- Holds a folding rear arm's hinge on the right flank of a small aircraft. Measured from the hinge face on the axis, which is level: outboard, aft, up.
- Flank: 6.3 mm inboard at the axis, and 0.465 more per mm aft, or 0.64 beyond 2.3 aft. Its window, 6.4 forward to 7.1 aft and 4 below to 9.6 above with the upper corners cut off, lets the hinge's inboard end through; a notch under it, 2.2 forward to 3.1 aft and down to 9.2 below, is for the wires. The corner between them is cut off on the forward side, from 5.3 forward at 4 below to 2.2 forward at 6.6 below. Screw holes 6 mm fore and aft, 7 below; a ledge 11 above, with a screw rising 11.2 forward and 4.8 outboard.
- A steel barrel of 9.45 turns in the seat, from the face to 6.5 inboard. There a fixed cam plate bears, with its screw 7.4 above the axis.
- The arm's drum, radius 10.5, turns 163 degrees outboard of the face. Its lug stands 1.3 into the face, between radii 5.4 and 10.35 and 32 degrees wide, and passes over the top. Its middle stops 8.3 degrees above level at both ends.
- Seven wires pass 7.6 below the axis in a soft grommet with a 4.6 x 3 neck.
- Load: 1.36 N m on the open stop.
- 150,000 a year.

The seat is bearing, end stop and wire duct at once, on a flank that isn't square to the hinge. A moulding in PA6-GF30 can be all of these, with its back shaped to the flank.

The barrel turns in a 9.5 mm bore, 0.05 mm of play, inside a 12.4 mm collar. A moulded bore strays by about as much as that play, so it must be moulded undersize and reamed to 9.5. That collar also takes the cam plate at 6.5 mm depth.

A curved groove in the face lets the lug travel and stops it at both ends. The open stop sees 1.36 N m / 7.9 mm = 172 N over 6.4 mm², or 27 MPa, which the glass-filled nylon carries.

The wires leave through a slot with its own collar for the grommet. They bend over its edges at every fold, so the forward lip has a 1.2 mm radius and the side toward the barrel is chamfered.

The shell is 1.4 mm thick and rises into a hood over the drum, screwed down at the ledge. Two wells below take the flank screws.

CAD program (build123d, mm):

```python
"""Right rear seat, from the hinge face on the axis: x aft, y down, z outboard. It is drawn as the left one, with y up, and mirrored at the end."""

import math
from functools import cache
from build123d import *

CUT = Mode.SUBTRACT
WALL = 1.4  # moulded shells
PILOT, CLEAR, WELL, BOSS = 1.25, 1.9, 3.4, 3.8  # holes and boss for the 1.6 thread-forming screws
SEAM, BELLY_SEAM = 57, 10.8  # heights of the joints with the top cover and the belly
STEP_X = 84
TAIL_X = -56
FLANK = [(TAIL_X, 25.6, 55.3, 23.6, 50.5, 23), (-44, 28, 55.3, 25.9, 50.5, 24.9), (-16, 30, 55.3, 26.6, 50.5, 25.8),
         (42, 38, 55.3, 27.2, 50.5, 26.5), (55, 39.3, 55.3, 27.2, 50.5, 26.5), (STEP_X + 1, 40, 55.3, 27.2, 50.5, 26.5)]
REAR_HINGE = (-39, 31, 21.5)
REAR_AXIS = 66.8
REAR_AZIMUTH = 132.6
REAR_DROOP = 7.6
REAR_HANG = math.degrees(math.asin(math.sin(math.radians(REAR_DROOP)) / math.sin(math.radians(REAR_AZIMUTH - REAR_AXIS))))  # seen along the hinge
REAR_FOLD, ROOT_LUG, ROOT_LUG_HALF = 180 - 2 * REAR_HANG, 180 - REAR_HANG, 16
DRUM_R = 10.5
SEAT_DEPTH = 6.5
REAR_EAR = 7.4
WIRE_SLOT, SLOT_LIP, SLOT_END = (7.6, 5.6, 3), 1.2, -26  # under the rear axis, halfway through the fold: distance, length, width; radius of its forward lip; angle of its rear end
GROMMET_NECK = 4.6
GROMMET_SEAT = 4.2
SEAT_SCREW = (6, -7)
HOOD_SCREW = (-26.8, 31)
HOOD_Y = 11
REAR_BORE = 9.5


def tan(degrees):
    return math.tan(math.radians(degrees))


def polar(radius, degrees):
    return radius * math.cos(math.radians(degrees)), radius * math.sin(math.radians(degrees))


def outline(corners, plane=Plane.XY):
    """A closed wire through corners (u, v) or (u, v, radius)."""
    points, turns, edges = [Vector(*c[:2]) for c in corners], [], []
    for k, (p, corner) in enumerate(zip(points, corners)):
        back, on = (points[k - 1] - p).normalized(), (points[(k + 1) % len(points)] - p).normalized()
        half, r = math.radians(back.get_angle(on)) / 2, corner[2] if len(corner) > 2 else 0
        turns.append([p + back * (r / math.tan(half)), p + (back + on).normalized() * (r / math.sin(half) - r), p + on * (r / math.tan(half))] if r else [p])
    for turn, following in zip(turns, turns[1:] + turns[:1]):
        edges += [Edge.make_three_point_arc(*turn)] if len(turn) > 1 else []
        edges.append(Edge.make_line(turn[-1], following[0]))
    return plane * Wire(edges)


def inward(corners):
    """The inward normal of each side."""
    points = [Vector(*c[:2]) for c in corners]
    sides = list(zip(points, points[1:] + points[:1]))
    turn = math.copysign(1, sum(a.cross(b).Z for a, b in sides))
    return [Vector(0, 0, turn).cross((b - a).normalized()) for a, b in sides]


def inset(corners, by):
    """The same outline with its sides moved in by one amount, or by one for each side."""
    normals, by, moved = inward(corners), by if isinstance(by, list) else [by] * len(corners), []
    for k, corner in enumerate(corners):
        m, n = normals[k - 1], normals[k]
        cross = m.cross(n).Z
        if abs(cross) < 0.15:
            shift = (m + n) * ((by[k - 1] + by[k]) / 2 / (1 + m.dot(n)))
        else:
            shift = Vector(by[k - 1] * n.Y - by[k] * m.Y, by[k] * m.X - by[k - 1] * n.X) / cross
        convex = n.dot(Vector(*corners[k - 1][:2]) - Vector(*corner[:2])) > 0
        radius = [max(r - by[k] * (1 if convex else -1), 0.25) for r in corner[2:] if r]
        moved.append((corner[0] + shift.X, corner[1] + shift.Y, *radius))
    return moved


def about_z(half):
    """A cross-section from its left half."""
    return [*half, *((-u, v, *r) for u, v, *r in half[::-1] if u)]


def oblong(x0, x1, y0, y1, r=0):
    return [(x0, y0, r), (x1, y0, r), (x1, y1, r), (x0, y1, r)]


def prism(corners, z0, z1, draft=0.0, plane=Plane.XY):
    """The outline at z0, drawn to z1 and leaning in by the draft."""
    if not draft:
        return Solid.extrude(Face(outline(corners, plane.offset(z0))), plane.z_dir * (z1 - z0))
    return Solid.make_loft([outline(corners, plane.offset(z0)), outline(inset(corners, abs(z1 - z0) * tan(draft)), plane.offset(z1))], True)


def block(x0, x1, y0, y1, z0, z1, draft=0.0, r=0, plane=Plane.XY):
    return prism(oblong(x0, x1, y0, y1, r), z0, z1, draft, plane)


def peg(d, z0, z1, at=(0, 0), draft=0.0, plane=Plane.XY):
    """A cylinder of diameter d at z0, drawn to z1 and leaning in by the draft."""
    base, length = Plane(plane.from_local_coords((*tuple(at)[:2], z0)), plane.x_dir, plane.z_dir * (z1 - z0)), abs(z1 - z0)
    return Solid.make_cone(d / 2, d / 2 - length * tan(draft), length, base) if draft else Solid.make_cylinder(d / 2, length, base)


def spun(profile, plane=Plane.XY):
    """A profile (r, z) or (r, z, radius) turned about the plane's z."""
    return plane * Solid.revolve(Face(outline(profile, Plane.XZ)), 360, Axis.Z)


def sector(r0, r1, a0, a1, z0, z1, plane=Plane.XY):
    return plane * Solid.revolve(Face(outline(oblong(r0, r1, z0, z1), Plane.XZ)), a1 - a0, Axis.Z).rotate(Axis.Z, a0)


def pebble(centres, r):
    """The convex body round balls of one radius: flat facets with blended edges."""
    return ConvexPolyhedron(centres, mode=Mode.PRIVATE).solid().offset_3d(None, r, kind=Kind.ARC)


def skin(sections, wall=0.0, ends=(0, 0), smooth=False):
    """A body along X through sections (x, corners), or the room inside a wall; ends moves the first and the last section along X."""
    wires = []
    for k, (x, corners) in enumerate(sections):
        if wall:
            near = [s for s in sections[max(k - 1, 0):k + 2] if s[0] != x]
            middle = lambda c, i: (Vector(*c[i][:2]) + Vector(*c[(i + 1) % len(c)][:2])) / 2
            slopes = [sum(abs(n.dot(middle(c, i) - middle(corners, i)) / (u - x)) for u, c in near) / len(near) for i, n in enumerate(inward(corners))]
            corners = inset(corners, [wall * math.hypot(1, s) for s in slopes])
        wires.append(outline(corners, Plane.YZ.offset(x + (ends[0] if k == 0 else ends[1] if k == len(sections) - 1 else 0))))
    return Solid.make_loft(wires, not smooth)


def slanted(azimuth, droop, side=1):
    x, y = polar(math.cos(math.radians(droop)), azimuth)
    return Vector(x, side * y, -math.sin(math.radians(droop)))


def rear_hinge(side=1):
    """x aft along the hinge face, z the hinge axis."""
    x, y, z = REAR_HINGE
    return Plane((x, side * y, z), slanted(REAR_AXIS + 90, 0, side), slanted(REAR_AXIS, 0, side))


SIDE_VIEW = Plane((0, 0, 0), (1, 0, 0), (0, -1, 0))  # (x, z), drawn toward -Y


def flank_section(x, rim, rim_z, top, top_z, floor):
    return x, about_z([(rim + 0.02 * (SEAM + 4 - rim_z) / 2, SEAM + 4), (rim - 0.01 * (SEAM - rim_z), rim_z, 1.6), (top, top_z, 1.6), (floor, BELLY_SEAM)])


@cache
def flanks(wall=0.0):
    return skin([flank_section(*row) for row in FLANK], wall, (-1, 1.5) if wall else (0, 0))


HOOD_Z = REAR_HINGE[2] + HOOD_Y


def seat_floor(x):
    """Depth of a screw's well in the rear seat."""
    return -4.05 - 0.425 * x


def seat_body(wall=0.0):
    balls = [(-7, 12.3, 6.2), (8.3, 12.3, -0.4), (-21, 11.6, 2.6), (-12, 14, -3), (9.8, 15.4, -13), (7.6, -6, -1.9), (9.6, 0, -1.9), (3, -8.4, -1.9), (-7, -8.4, -1.9),
             (-13, 0, -1.9), (10.8, -8.5, -15), (11, 12, -15), (-16, -8.5, -5), (-24, 12, -3), (-11, 13.7, 4.6)]
    return pebble(balls, 2.2 - wall)


def drum_room(grow=0.0):
    """What the rear arm's root sweeps, under the hood."""
    return prism([(-30, -grow), (HOOD_Y + grow / 2, -grow), (HOOD_Y + grow / 2 + 0.2, 12), (-30, 12)], -40, 40, plane=Plane.YZ)


def flank_at_seat():
    return rear_hinge().to_local_coords(flanks().translate((0, 0.03, 0)) & block(-70, 0, 0, 40, 0, 48))


def grommet_neck(y=0.0):
    return oblong(-GROMMET_NECK / 2, GROMMET_NECK / 2, y - WIRE_SLOT[2] / 2, y + WIRE_SLOT[2] / 2, 1)


def wire_slot(y=0.0):
    _, long, wide = WIRE_SLOT
    return oblong(-long / 2, long / 2, y - wide / 2, y + wide / 2, 1.3)


def slot_lips():
    """Eases the edges that the wires lie over: the slot's forward end, and its side toward the barrel."""
    middle, long, wide = WIRE_SLOT
    end, inner = -long / 2, middle - wide / 2
    return [prism([(0, 1), (end - 2, 1), (end - 2, 0), (end, 0, SLOT_LIP), (end, -2), (0, -2)], inner, inner + wide, plane=SIDE_VIEW),
            spun([(inner - 1, 0.4), (inner + 1, -1.6), (inner + 1, 0.4)]) & sector(4, DRUM_R, -112, SLOT_END, -2, 1)]


@cache
def rear_seat(bore):
    slot_y = -WIRE_SLOT[0]
    with BuildPart() as seat:
        add(seat_body())
        add([drum_room(), seat_body(WALL) - drum_room(2.6)], mode=CUT)
        add([peg(5.4, -2, -11, (x, SEAT_SCREW[1]), 1) & seat_body(0.7) for x in (SEAT_SCREW[0], -SEAT_SCREW[0])])
        add(block(-5, 5, -10, -4.5, -1, -GROMMET_SEAT - WALL, 1) & seat_body(0.7))  # collar for the grommet
        x, y, z = rear_hinge().to_local_coords(Vector(*HOOD_SCREW, HOOD_Z))
        add(block(x - BOSS / 2, x + BOSS / 2, y + 0.5, 20, z - BOSS / 2, 12, -1) & seat_body(0.7))  # boss for the hood's screw
        add([flank_at_seat(), block(-30, 30, -20, -10.7, -30, 0), block(-30, -19.5, -20, 30, -30, 30), block(-30, -11.5, -20, HOOD_Y - 0.01, -30, 30), block(-30, 30, -20, 30, -30, -12.6)], mode=CUT)
        add([peg(12.4, -2, -SEAT_DEPTH, draft=1), block(-1.8, 1.8, 5, REAR_EAR + 1.8, -2, -SEAT_DEPTH, 1, 1)])
        add([peg(bore, 1, -8), peg(PILOT, -7, -2.15, (0, REAR_EAR)), sector(6.1, 9.2, -90, SLOT_END, -GROMMET_SEAT, 1)], mode=CUT)
        add([prism(wire_slot(slot_y), 1, -GROMMET_SEAT), prism(grommet_neck(slot_y), 1, -8), *slot_lips()], mode=CUT)
        groove = sector(4, DRUM_R, ROOT_LUG - REAR_FOLD - ROOT_LUG_HALF, ROOT_LUG + ROOT_LUG_HALF, -3, 1)
        add(groove - block(-8.3, 12, -12, 12, -4, -1.5), mode=CUT)  # stop groove; its floor is open where the flank would leave a feather edge
        for x in (SEAT_SCREW[0], -SEAT_SCREW[0]):
            add([peg(WELL, 1, seat_floor(x), (x, SEAT_SCREW[1])), peg(CLEAR, 0, -12, (x, SEAT_SCREW[1]))], mode=CUT)
        add(block(-30, -7.2, 9.3, HOOD_Y + 0.02, -20, 0.5), mode=CUT)  # for the frame's ledge
        add(rear_hinge().to_local_coords(peg(PILOT, HOOD_Z - 1, HOOD_Z + 4.1, HOOD_SCREW)), mode=CUT)
    return seat.part


def make_left_rear_seat():
    return rear_seat(REAR_BORE)


piece = make_left_rear_seat()

with BuildPart() as right:
    add(piece.mirror(Plane.XZ))

result = right.part
```
